- Where it sits: in the underside of a gripper's aluminium body, between the two fingers. It keeps objects of 1 mm and more out of the mechanism, and keeps a sliding wedge from dropping out during assembly.
- Datum: the body's underside, centre of the recess, Z up into the body.
- Recess: 23.2 x 24.6 mm, corner radius 3.2 mm, floor at Z 1.2.
- Ends: the jaws' channel, 10.3 mm wide, runs along X, the 23.2 mm way, and cuts through both end walls of the recess. In it each jaw steps down to its finger face, at X ±11.8 closed and ±13.8 open.
- Threads: four M2, 4.5 mm deep, at ±7.5/±9.3 mm.
- Above: jaws slide past at Z 1.4, and the wedge comes down to Z 1.5.
- Below: the finger faces are at Z −1, and workpieces may touch there, so nothing may reach that far.
- Load: the wedge's weight, and knocks from workpieces.
- Dry workshop air; 1,000 a year.

The cover may fill the recess but not rise above Z 1.2, where the jaws pass with 0.2 mm to spare. A flat plate does that, 22.8 x 24.2 mm with 3 mm corners, so 0.2 mm remains to the recess's walls. That is far below the 1 mm to be kept out. Where the channel cuts through the end walls, 0.4 mm remains to the closed jaws and 2.4 mm to the open ones. Objects over 1 mm can enter there, but the jaws roof this gap, and only 0.2 mm leads on over the plate. A hard chip left in the gap can still keep the jaws from closing fully, so it must be cleared out.

The screw heads set the thickness. A countersunk M2 head is about 1.2 mm high, so 1.5 mm sheet takes it flush. The plate then stands 0.3 mm out of the body and stays 0.7 mm behind the finger faces.

I choose plain DC01 steel, as it resists knocks better than soft aluminium of the same thickness. It is laser-cut, which needs no die, then countersunk, tumbled and blackened for dry air. The screws pass through 2.4 mm holes, the usual clearance for M2.

The model, in build123d:

```python
"""Cover. Z 0 is its outer face, 0.3 mm below the body's underside; Z points up into the body."""

from math import radians, tan
from build123d import *

DRILL_POINT = 140
MOUTH = 0.15  # chamfer at a hole's mouth
COVER_L, COVER_W, COVER_R, COVER_T = 22.8, 24.2, 3, 1.5
COVER_SCREWS = [(sx * 7.5, sy * 9.3) for sx in (-1, 1) for sy in (-1, 1)]
COVER_CLEAR = 2.4
COVER_SINK_D = 4.48


def drill_tip(d):
    return d / 2 / tan(radians(DRILL_POINT / 2))


def drill(spots, toward, *steps, mouth=MOUTH, point=True):
    """Cuts a hole of (diameter, depth) steps at each spot of the face that looks `toward`."""
    r, depth = steps[0][0] / 2, 0
    outline = [(0, 0), (r + mouth, 0)] if mouth else [(0, 0)]
    for d, end in steps:
        outline += [(d / 2, -max(depth, mouth)), (d / 2, -end)]
        depth = end
    outline.append((0, -depth - point * drill_tip(steps[-1][0])))
    with BuildPart(mode=Mode.PRIVATE) as cutter:
        with BuildSketch(Plane.XZ):
            Polygon(*outline, align=None)
        revolve(axis=Axis.Z)
    with Locations(*[Plane(spot, z_dir=toward) for spot in spots]):
        add(cutter.part, mode=Mode.SUBTRACT)


def at_height(points, z):
    return [(x, y, z) for x, y in points]


with BuildPart() as cover:
    with BuildSketch():
        RectangleRounded(COVER_L, COVER_W, COVER_R)
    extrude(amount=COVER_T)
    drill(at_height(COVER_SCREWS, 0), (0, 0, -1), (COVER_CLEAR, COVER_T), mouth=(COVER_SINK_D - COVER_CLEAR) / 2, point=False)

result = cover.part
```
